- Sits between piston and rod shoulder in an air cylinder. It carries the magnet that works the switches outside, and it is the face that meets the front stop.
- Datum: the piston's flat front face, with distances forward from it.
- Rod: a 5.97 mm spigot runs through; its 9.97 mm shoulder bears at 5 mm. The stack is clamped by riveting.
- Magnet: sintered neodymium ring, 18 x 11 x 3 mm, brittle. It must carry no clamping force.
- Front stop: a rubber ring, 12.5 to 17.5 mm across, met at 7 mm with up to 1,150 N.
- Cylinder bore 20 mm, greased; the piston beside it is 19.7 mm across.
- Yearly need: 4,000.

Steel would draw part of the magnet's field away from the switches, so the holder is aluminium 6061-T6, turned and anodised.

The magnet slips over a hub 10.8 mm across and 3.2 mm long. The hub, not the magnet, meets the piston, and 0.2 mm of free length keeps riveting force off the brittle ring. At the worst shock the hub's end sees 1,150 N / 47 mm² = 24 MPa.

Ahead of the hub the holder widens to 19.7 mm, which traps the magnet and runs in the bore with the same play as the piston. Its front face stays flat out to 18.7 mm, so the whole 17.5 mm rubber ring lands on it.

A socket 10 mm across and 2 mm deep takes the rod's shoulder and brings the bearing face to 5 mm, inside the 7 mm length.

CAD program (FreeCAD, mm):

```python
"""Magnet holder."""

import FreeCAD as App
import Part
from FreeCAD import Vector

BORE = 20
EDGE = 0.3  # chamfer on edges and mouths
LEAD = 0.5  # chamfer on the outer rim of the front face
PISTON_D = BORE - 0.3
PISTON_HOLE = 6  # H7
MAGNET_HOLE = 11
MAGNET_T = 3
HOLDER_L = 7
HUB_D, HUB_L = MAGNET_HOLE - 0.2, MAGNET_T + 0.2  # riveting never loads the brittle magnet
HOLDER_SOCKET = 2  # takes the rod's shoulder
ROD_NOMINAL = 10


def turned(*outline):
    """A solid revolved about Z, from (diameter, z) corners."""
    points = [Vector(d / 2, 0, z) for d, z in outline]
    section = Part.Face(Part.makePolygon(points + points[:1]))
    return section.revolve(Vector(0, 0, 0), Vector(0, 0, 1), 360)


floor = HOLDER_L - HOLDER_SOCKET
holder = turned((PISTON_HOLE + 2 * EDGE, 0), (HUB_D - 2 * EDGE, 0), (HUB_D, EDGE), (HUB_D, HUB_L), (PISTON_D - 2 * EDGE, HUB_L), (PISTON_D, HUB_L + EDGE),
                (PISTON_D, HOLDER_L - LEAD), (PISTON_D - 2 * LEAD, HOLDER_L), (ROD_NOMINAL + 2 * EDGE, HOLDER_L), (ROD_NOMINAL, HOLDER_L - EDGE),
                (ROD_NOMINAL, floor), (PISTON_HOLE + 2 * EDGE, floor), (PISTON_HOLE, floor - EDGE), (PISTON_HOLE, EDGE))

result = holder
Part.show(result)
```
